Racks of up to 300 kg rest on the top plate of a warehouse robot, spread over its area. The plate goes up and down with the lift. Fifty are needed a year.

Datum: x from the robot's middle, y to the rear from its drive axle.
- Below it, all aluminium: four legs, 20 x 50 mm, at x = ±200, y = ±252; three cross ribs, 8 mm wide, at y = -281, 0 and 281; and a skirt round x = ±343, y = -401 to 553.
- A rubber mat covers its top.
- The body beneath has its top surface out to x = ±378, from y = -458 to 578, with rear corners of 48 mm radius. The plate should cover it.
- Controls on the sloping front need the space ahead of y = -480. The robot is 800 mm wide and ends at y = 600.
- The lift carries its weight at every stroke, and hands reach its edges.

The ribs and skirt do the carrying, so the plate only bridges 281 mm between ribs. Spread over the plate, 300 kg is 0.0037 MPa. A strip between two ribs then sees 0.0037 x 281²/8 = 37 Nmm per mm of width, which is 9 MPa in a 5 mm plate.

I choose 6061, which welds to the aluminium below. The plate weighs about 11 kg; steel of that thickness would weigh 31 kg, lifted at every stroke.

It measures 766 x 1,042 mm, which covers the body's top by 3 to 5 mm along every side. The rear corners have a radius of 50 mm. The front ones are cut by 20 mm, which leaves two small corners of the body's top uncovered. Beyond the skirt it overhangs by at most 60 mm, at the front.

Laser cutting gives the whole outline. The upper and lower edges are broken by 0.3 mm all round, for hands and for the paint. The four short upright edges at the front corners stay as cut; at 135° they are blunt.

CAD program (CadQuery, mm):

```python
"""Deck."""

import cadquery as cq

EDGE_BREAK = 0.3
DECK_X, DECK_FRONT, DECK_REAR, DECK_CUT, DECK_R = 383, -461, 581, 20, 50
DECK_T = 5

DECK_HALF = [(DECK_X - DECK_CUT, DECK_FRONT), (DECK_X, DECK_FRONT + DECK_CUT), (DECK_X, DECK_REAR)]
DECK = DECK_HALF + [(-x, y) for x, y in DECK_HALF[::-1]]
brushed = True

p = (
    cq.Workplane("XY")
    .polyline(DECK)
    .close()
    .extrude(DECK_T)
    .edges("|Z")
    .edges(">Y")
    .fillet(DECK_R)
)
if brushed:
    p = p.faces("|Z").edges().chamfer(EDGE_BREAK)

result = p
```
